This part joins base plate and deck on the left of a 27 kg cleaning robot, and holds the inner end of a wheel arm's pivot. From the floor under the axle, x runs forward, y left, z up.

- Base plate top z 57, with an 8 mm nut on it at x −24, y 77; deck underside z 150. M4 screws enter from below at x −39, 28, 84 and from above at x −32, 26, 84, all at y 77.
- 4 mm dowels stand at x −50 and 72, y 75.
- Pivot pin: 9.96 mm, at x 80, z 80. The arm swings outside y 91, 11° down and 5° up. Its 6 mm stop pin, at x 46, z 78 at rest, must end the swing here, landing with up to 500 N.
- The motor's 6 mm cable enters at x 0, z 65, moves with the arm, and is tied at x 84, z 112. A notch in the base plate, from x −12 to 18 and in to y 74, lets it sink to z 50.
- An M3 screw, driven from above, fixes a switch at x 54, y 81.

Damp surroundings; 600 a year.

Two parallel faces 93 mm apart and an upright at y 91 suggest a channel, so I bend it from one 2.28 mm DC01 sheet with both flanges turned inward, away from the wheel. Laser and brake need no tooling at 600 a year.

The pivot hole must line up with the pin's outer support. The dowel nearest to it therefore gets a reamed 4.03 mm hole, and the rear dowel a slot, so the pair can't bind. The stop pin runs in a 7.2 mm slot whose ends set the 11° and 5°. A 500 N landing presses on 6 × 2.28 mm, 37 MPa, which the bare sheet bears.

A notch from x −12 to 18, up to z 82, lets the cable move with the arm. Two small slots take its tie. The flanges have holes for clinch nuts, since no hand reaches inside once the deck is on, and the upper one has a hole for the driver to the switch's screw. Powder coat keeps off rust, but some 0.07 mm on each face would close the dowel hole to 3.89 mm and the pivot hole to 9.86, too tight for their pins. Both are therefore reamed, then plugged while the coat goes on, as are the nuts' threads. The bare holes are greased, and so are the ends of the stop pin's slot, where the pin knocks the coat off.

The part in CadQuery (millimetres):

```python
"""Left wall."""

import math
import cadquery as cq

SIDES = (-1, 1)  # right, left
FAR = 500
CLEAR = {3: 3.4, 4: 4.5, 5: 5.5}
NUT_HOLE = 5.4  # for self-clinching nuts M4
HEAVY = 3.04
SHEET = 2.28
BEND = 2.5
SKIRT_SCREWS = [(x, side * y) for x, y in ((80, 24), (-24, 77)) for side in SIDES] + [(-160, -150)]
BASE_Z = 54
DECK_Z = 150
BASE_TOP = BASE_Z + HEAVY
WALL_Y, WALL_FLANGE, WALL_BACK, WALL_FRONT = 91, 68, -56, 96
WALL_FEET = [(x, side * 77) for side in SIDES for x in (-39, 28, 84)]
WALL_HEADS = [(x, side * 77) for side in SIDES for x in (-32, 26, 84)]
WALL_DOWELS = [(x, side * 75) for side in SIDES for x in (-50, 72)]
DOWEL_SLIP = 4.03
DOWEL_SLOT = (5.3, 4.3)
AXLE_NOTCH = (-12, 18, 74)  # for the motor's cable: back, front, and its reach into the base plate
TIES = [(84, -1, 112, 6), (84, 1, 112, 6), (40, -1, 135, 4.5)]  # on the walls, for the cables that flex: x, side, z, cable
WHEEL_D = 130
AXLE_Z = WHEEL_D / 2
PIVOT_X, PIVOT_Z, PIVOT_D = 80, 80, 10
STOP_PIN, STOP_SCREW = (46, 78), (6, 16, 5, 9.5, 10, 4.5)  # a shoulder screw, ISO 7379: shoulder, thread and head, each across and long
SWING = (-11, 5)
DROP_SWITCH = (STOP_PIN[0] - 4, 81)  # it lies under the stop pin, and answers when the wheel has dropped 12 mm
SWITCH_HOLE = 12


def at_y(y):
    """Sketches here are drawn in x and z; the normal points to -y."""
    return cq.Workplane("XZ", origin=(0, y, 0))


def at_z(z):
    return cq.Workplane("XY", origin=(0, 0, z))


def holes(plane, diameter, places, depth):
    """Holes that start on a plane and run along its normal."""
    return plane.pushPoints(places).circle(diameter / 2).extrude(depth)


def swung(point, angle):
    """Where a point of the wheel arm lies once the arm has swung up by an angle."""
    x, z = point[0] - PIVOT_X, point[1] - PIVOT_Z
    turn = math.radians(-angle)
    return (
        PIVOT_X + x * math.cos(turn) - z * math.sin(turn),
        PIVOT_Z + x * math.sin(turn) + z * math.cos(turn),
    )


def drop_screws():
    return [(DROP_SWITCH[0] + SWITCH_HOLE, side * DROP_SWITCH[1]) for side in SIDES]


def frame_wall(side):
    """Drawn on the left; the side picks the slots for its cable ties."""
    length, depth, height = WALL_FRONT - WALL_BACK, WALL_Y - WALL_FLANGE, DECK_Z - BASE_TOP
    inside = (
        cq.Workplane("XY", origin=(WALL_BACK, WALL_FLANGE, BASE_TOP + SHEET))
        .box(length, depth - SHEET, height - 2 * SHEET, centered=False)
        .edges("|X and >Y")
        .fillet(BEND)
    )
    wall = (
        cq.Workplane("XY", origin=(WALL_BACK, WALL_FLANGE, BASE_TOP))
        .box(length, depth, height, centered=False)
        .edges("|X and >Y")
        .fillet(BEND + SHEET)
        .cut(inside)
    )

    corner = (
        at_y(WALL_Y)
        .polyline([(WALL_BACK - 5, 100), (WALL_BACK + 12, 112), (WALL_BACK + 12, FAR), (WALL_BACK - 5, FAR)])
        .close()
        .extrude(30)
        .edges("|Y and >X")
        .edges("<Z")
        .fillet(5)
    )
    wall = wall.cut(corner)

    back, front, _ = AXLE_NOTCH
    notch = (
        at_y(WALL_Y)
        .polyline([(back, 0), (front, 0), (front, AXLE_Z + 17), (back, AXLE_Z + 17)])
        .close()
        .extrude(30)
        .edges("|Y and >Z")
        .fillet(6)
    )
    wall = wall.cut(notch)  # the motor's cable comes through here

    low, high = (cq.Vector(*swung(STOP_PIN, angle)) for angle in SWING)
    run, middle = high - low, (low + high) * 0.5
    width = STOP_SCREW[0] + 1.2
    wall = wall.cut(
        at_y(WALL_Y)
        .pushPoints([(middle.x, middle.y)])
        .slot2D(run.Length - 2 * 0.6 + width, width, math.degrees(math.atan2(run.y, run.x)))
        .extrude(SHEET)
    )

    ties = [(x, z + way * (cable / 2 + 1.3)) for x, on, z, cable in TIES if on == side for way in SIDES]
    wall = wall.cut(at_y(WALL_Y).pushPoints(ties).slot2D(6.6, 2.6).extrude(SHEET))
    wall = wall.cut(holes(at_y(WALL_Y), PIVOT_D, [(PIVOT_X, PIVOT_Z)], SHEET))

    foot, head = at_z(BASE_TOP), at_z(DECK_Z - SHEET)
    wall = wall.cut(holes(foot, NUT_HOLE, WALL_FEET[3:], SHEET))
    wall = wall.cut(foot.pushPoints(WALL_DOWELS[2:3]).slot2D(*DOWEL_SLOT).extrude(SHEET))
    wall = wall.cut(holes(foot, DOWEL_SLIP, WALL_DOWELS[3:], SHEET))
    wall = wall.cut(holes(foot, CLEAR[3], drop_screws()[1:], SHEET))
    wall = wall.cut(holes(foot, 9, SKIRT_SCREWS[3:4], SHEET))  # room for a nut of the base plate
    wall = wall.cut(holes(head, NUT_HOLE, WALL_HEADS[3:], SHEET))
    wall = wall.cut(holes(head, 5.5, drop_screws()[1:], SHEET))  # a driver reaches the switch's screw through here
    return wall


result = frame_wall(1)
```
